- Covers a glass lifter's vacuum and electrical gear; carries no glass. 100 a year, indoors.
- Datum: floor top, centre; x along, y back, z up (mm).
- Lowered over an upright plate, 20 thick, 500 wide, at y 0.
- M8 bolts below: (±240, ±50), (±555, ±115).
- Hose window: 164 x 100 at y -18.
- Batteries at x ±555: trays 138 wide, straps 256 long, inserted from above.
- Tank switches reach z 206; leads pass above.
- Floor fixings: pumps M5 press-in studs (±378±30, -40±44); tanks M6 press-in studs (±25 and ±465, 68); valve blocks M5 screws through the floor (92, -34), (212, -62), (-92, -62), (-212, -34).
- Front: 63 mm dials x ±275, 22 mm lamps -175, -95, 31 mm displays 145, 185, all z 116; switch (320, 48); board standoffs x -64, 25, 114, z 54, 202.
- Back, z 193: 22 mm devices x 0, ±50, ±100, ±170; horn -240; charger 380, with 28 x 20 inlet and M4 screws 65 to each side; receiver -380, with 10 mm aerial and M4 screws 40 to each side; cradle screws x 260, z 45, 105.
- Lid on top: M5 screws at x ±30, ±315, ±605, y ±138.
- Pumps need air.

With no glass to carry, this is a box of 1.5 mm DC01, laser-cut flat with all its holes and then folded: floor, two walls and two top flanges. The ends stay open for welded panels.

The batteries set the length. Their trays reach 624 mm from the centre, so the box is 1,260 mm long. It is 300 mm deep, and its 20 mm flanges leave a 260 mm opening, through which the 256 mm straps pass. The flanges stiffen the long edges and take the lid's nuts. Inside, 225 mm of height leaves 19 mm over the tank switches for leads.

The floor slot is 506 x 36 mm, because the box is lowered over the plate's widest part, 500 mm. The window across it lets the hoses down.

Six columns of slots, 4 mm high, let the pumps' heat out through the front. The flanges are bent first, then the walls round a gooseneck tool.

The part in CadQuery (millimetres):

```python
"""Housing."""

import cadquery as cq

SHEET = 1.5
CLEAR = {3: 3.4, 4: 4.5, 5: 5.5, 6: 6.6, 8: 9, 10: 11}
POST_X = 555
WINDOW_L, WINDOW_W, WINDOW_Y = 164, 100, -18  # passes the main vacuum hoses, and the bowls of the valve blocks' filters when they are unscrewed
SADDLE_BOLTS = [(x, y) for x in (-240, 240) for y in (-50, 50)]
SHOULDER_X = 250
STRAP_BOLT_Y = 115
BOX_L, BOX_W, BOX_H, BOX_FLANGE = 1260, 300, 228, 20
INNER_W = BOX_W - 2 * SHEET
INNER_H = BOX_H - 2 * SHEET
VENT_COLUMNS, VENT_ROWS, VENT_PITCH, VENT_H = ((375, 14), (455, 34), (555, 34)), 19, 10, 4  # each column: place, width
PANEL_Z, DIAL_X, DIAL_D, LAMP_X, DISPLAY_X, DISPLAY_W = 116, (-275, 275), 63, (-175, -95), (145, 185), 31
MAIN_SWITCH_AT, PANEL_HOLE = (320, 48), 22
BACK_Z, STOP_BUTTON_X, RELEASE_X, METER_X, BREAKER_X, CHARGER_X, RECEIVER_X = 193, 0, (-100, 100), -170, 170, 380, -380
OPEN_BUTTON_X, REAR_LAMP_X, HORN_X, HORN_HOLE = -50, 50, -240, 30
CHARGER_SCREWS, RECEIVER_SCREWS, INLET, AERIAL_HOLE = (-65, 65), (-40, 40), (28, 20), 12
LID_SCREWS = [(x, y) for x in (30, 315, 605) for y in (12 - BOX_W / 2, BOX_W / 2 - 12)]
FLOOR_SLOT_W = 36
TANK_X = 245
TANK_Y = 68
TANK_L = 400
TANK_STUD = 20
PUMP_X = 378
PUMP_Y = -40
PUMP_FEET = [(x, y) for x in (-30, 30) for y in (-44, 44)]
BLOCK_X = 80
BLOCK_Y = -48
BLOCK_SCREWS = [(12, 14), (132, -14)]
BOARD_X = 25
BOARD_Z = 128
BOARD_HOLES = [(x, y) for x in (-89, 0, 89) for y in (-74, 74)]
TRANSMITTER_AT = (260, 105)
CRADLE_SCREWS = (-60, 0)
SIDES = (-1, 1)  # left, right


def spots(place_x, place_y, points):
    """Where points of a piece lie on both sides; the left piece is turned half round."""
    return [(s * (place_x + x), place_y + s * y) for s in SIDES for x, y in points]


BLOCK_TAPS = spots(BLOCK_X, BLOCK_Y, BLOCK_SCREWS)
PUMP_STUDS = spots(PUMP_X, PUMP_Y, PUMP_FEET)
TANK_STUDS = [(s * TANK_X + e * (TANK_L / 2 + TANK_STUD), TANK_Y) for s in SIDES for e in SIDES]
STRAP_BOLTS = [(s * POST_X, e * STRAP_BOLT_Y) for s in SIDES for e in SIDES]
LID_NUTS = spots(0, 0, LID_SCREWS)
BUTTONS_X = (STOP_BUTTON_X, *RELEASE_X, METER_X, BREAKER_X, OPEN_BUTTON_X, REAR_LAMP_X)
BACK_SCREWS_X = [*(CHARGER_X + x for x in CHARGER_SCREWS), *(RECEIVER_X + x for x in RECEIVER_SCREWS)]


def bar(width, height, z):
    """A block as long as the housing, standing on height z."""
    return cq.Workplane("XY", origin=(0, 0, z)).box(BOX_L, width, height, centered=(True, True, False))


def rounded(length, width, radius):
    """A rectangle with rounded corners."""
    return cq.Sketch().rect(length, width).vertices().fillet(radius)


# the folded sheet, open at the ends and between the top flanges
housing = (
    bar(BOX_W, BOX_H, -SHEET).edges("|X").fillet(2 * SHEET)
    .cut(bar(INNER_W, INNER_H, 0).edges("|X").fillet(SHEET))
    .cut(bar(BOX_W - 2 * BOX_FLANGE, BOX_H, INNER_H / 2))
)

# the front
front = cq.Workplane("XZ", origin=(0, -INNER_W / 2, 0))
vents = cq.Workplane("XZ", origin=(0, -INNER_W / 2, INNER_H / 2))
for x, width in VENT_COLUMNS:
    housing = (
        housing.copyWorkplane(vents)
        .rarray(2 * x, VENT_PITCH, 2, VENT_ROWS).rect(width, VENT_H).cutBlind(SHEET)
    )
housing = (
    housing.copyWorkplane(front)
    .pushPoints([(x, PANEL_Z) for x in DIAL_X]).circle(DIAL_D / 2 + 0.25).cutBlind(SHEET)
    .copyWorkplane(front)
    .pushPoints([*[(x, PANEL_Z) for x in LAMP_X], MAIN_SWITCH_AT]).circle(PANEL_HOLE / 2 + 0.15).cutBlind(SHEET)
    .copyWorkplane(front)
    .pushPoints([(x, PANEL_Z) for x in DISPLAY_X]).rect(DISPLAY_W + 0.3, DISPLAY_W + 0.3).cutBlind(SHEET)
    .copyWorkplane(front)
    .pushPoints([(BOARD_X - x, BOARD_Z + y) for x, y in BOARD_HOLES]).circle(4.2 / 2).cutBlind(SHEET)
)

# the back
back = cq.Workplane("XZ", origin=(0, BOX_W / 2, 0))
back_screws = [(x, BACK_Z) for x in BACK_SCREWS_X]
cradle_screws = [(TRANSMITTER_AT[0], TRANSMITTER_AT[1] + z) for z in CRADLE_SCREWS]
for diameter, places in (
    (PANEL_HOLE + 0.3, [(x, BACK_Z) for x in BUTTONS_X]),
    (HORN_HOLE + 0.3, [(HORN_X, BACK_Z)]),
    (CLEAR[4], back_screws + cradle_screws),
    (AERIAL_HOLE, [(RECEIVER_X, BACK_Z)]),
):
    housing = housing.copyWorkplane(back).pushPoints(places).circle(diameter / 2).cutBlind(SHEET)
housing = (
    housing.copyWorkplane(back)
    .pushPoints([(CHARGER_X, BACK_Z)]).placeSketch(rounded(INLET[0] + 1, INLET[1] + 1, 2)).cutBlind(SHEET)
)

# the floor
floor = cq.Workplane("XY")
housing = (
    housing.copyWorkplane(floor)
    .pushPoints([(0, 0)]).placeSketch(rounded(2 * SHOULDER_X + 6, FLOOR_SLOT_W, 4)).cutBlind(-SHEET)
    .copyWorkplane(floor)
    .pushPoints([(0, WINDOW_Y)]).placeSketch(rounded(WINDOW_L, WINDOW_W, 8)).cutBlind(-SHEET)
)
for diameter, places in ((CLEAR[8], SADDLE_BOLTS + STRAP_BOLTS), (CLEAR[5], BLOCK_TAPS), (5, PUMP_STUDS), (6, TANK_STUDS)):
    housing = housing.copyWorkplane(floor).pushPoints(places).circle(diameter / 2).cutBlind(-SHEET)

# clinch nuts in the flanges
housing = (
    housing.copyWorkplane(cq.Workplane("XY", origin=(0, 0, INNER_H)))
    .pushPoints(LID_NUTS).circle(6.4 / 2).cutBlind(SHEET)
)

result = housing
```
